Inside a battery holder for two AA cells, each supply lead has to be joined to a riveted cell contact. One design must serve both the plus and the minus contact. The rivet's centre is the datum.

- Rivet: 3.0 mm shank. It clamps the part flat on the end wall under a contact up to 6.9 mm across.
- Lead: 1.2 mm over its insulation. It leaves through a hole in the wall 6.0 mm from the rivet and is soldered on before riveting.
- The second contact's part is a mirror image on the same wall. The rivets are 14.5 mm apart, the lead holes 6.4 mm.
- Room: 7.3 mm across, centred on the rivet, because a ramp on the wall above the plus contact starts 3.65 mm from the rivet's centre. At the lead's end, steps 0.4 mm high on the wall follow the part's outline with 0.1 mm play and keep it from turning.
- Current: 1 A with both motors stalled.
- 200,000 a year.

It must conduct, take solder and lie flat under a rivet, so it is stamped from 0.2 mm brass strip and tinned. One stroke of a compound die pierces and blanks it.

The shape is a teardrop. A round end 7 mm across backs the whole contact head, with a 3.1 hole for the rivet. From there it tapers to a tail about 3.6 wide, with a 1.3 mm eye for the lead's core exactly over the outlet. The taper keeps the two neighbouring tails nearly 3 mm apart at their eyes.

The outline is symmetrical about its long axis, so the same piece, turned, suits either contact.

The narrowest section is beside the eye: about 2.45 x 0.2 = 0.49 mm². One ampere makes 2 A/mm² there, which hardly warms it.

CAD program (FreeCAD, mm):

```python
"""Solder tag."""

import math
import FreeCAD as App
import Part
from FreeCAD import Vector

CELL_D = 14.3
CELL_PITCH = 14.5  # the largest IEC LR6 cell
HOLDER_FLOOR = 1
CELL_Z = HOLDER_FLOOR + CELL_D / 2
OUTLET_X = 3.2
OUTLET_Z = 3.7
EYELET_HOLE = 3.1
STRIP_T, STRIP_W = 0.2, 7
TAIL_L = math.hypot(CELL_PITCH / 2 - OUTLET_X, CELL_Z - OUTLET_Z)
TAIL_W, TAIL_EYE = 3.6, 1.3
TAG_TAPER = math.asin((STRIP_W - TAIL_W) / 2 / TAIL_L)
TAG_ENDS = [(x, STRIP_W / 2 / math.cos(TAG_TAPER) - x * math.tan(TAG_TAPER), width / 2 - 0.1) for x, width in ((-STRIP_W / 2, STRIP_W), (TAIL_L + TAIL_W / 2, TAIL_W))]
TAG_OUTLINE = [(x, -y, radius) for x, y, radius in TAG_ENDS] + TAG_ENDS[::-1]
TAG_HOLES = [((0, 0), EYELET_HOLE), ((TAIL_L, 0), TAIL_EYE)]


def strip_blank(outline):
    points = [Vector(x, y, 0) for x, y, _ in outline]
    blank = Part.Face(Part.makePolygon(points + points[:1])).extrude(Vector(0, 0, STRIP_T))
    for x, y, radius in outline:
        middle = Vector(x, y, STRIP_T / 2)
        corner = [e for e in blank.Edges if e.CenterOfMass.distanceToPoint(middle) < 1e-4]
        blank = blank.makeFillet(radius, corner)
    return blank


outline = TAG_OUTLINE
holes = TAG_HOLES

strip = strip_blank(outline)
for (x, y), size in holes:
    strip = strip.cut(Part.makeCylinder(size / 2, STRIP_T + 2, Vector(x, y, -1)))

result = strip
Part.show(result)
```
